This piece fixes a thin counting disc, 56 mm across, squarely to the 24 mm spindle of a coil winder that turns at up to 3,000 rpm and is braked at every stop. The disc is held against one end face by three M3 screws on a 31 mm circle; measured from that face, the spindle has a flat, 1 mm deep and 10 mm long, centred at 5 mm. Light forks straddle the disc and reach in to 21 mm from the axis on both sides, and 2,000 hubs are needed a year.

The disc weighs little, so the hub only has to hold it square and keep it from slipping. One M4 set screw, halfway along the 10 mm length, bears on the spindle's flat and locks both angle and position. It can be loosened to shift the disc into the middle of the forks.

The forks limit the diameter. At 38 mm the hub clears them by 2 mm and still leaves 2 mm of metal on either side of the M3 threads. The wall of 7 mm gives the set screw a long thread.

I turn it from aluminium bar and ream the 24 mm bore, so that bore and face are true to each other. The M3 holes go right through, which makes them easy to tap, and lie at 60° to the set screw. Both ends are chamfered 0.5 mm.

CAD program (CadQuery, mm):

```python
"""Disc hub."""

import cadquery as cq

SPINDLE_D = 24
HUB_D, HUB_L, HUB_PCD = 38, 10, 31

hub = (
    cq.Workplane("XY")
    .circle(HUB_D / 2)
    .extrude(HUB_L)
    .edges("%CIRCLE")
    .chamfer(0.5)
    .faces(">Z")
    .workplane()
    .hole(SPINDLE_D)
    .polarArray(HUB_PCD / 2, 60, 360, 3)
    .hole(3)
)
hub = hub.cut(
    cq.Workplane("YZ", origin=(0, 0, HUB_L / 2)).circle(4 / 2).extrude(HUB_D)
)

result = hub
```
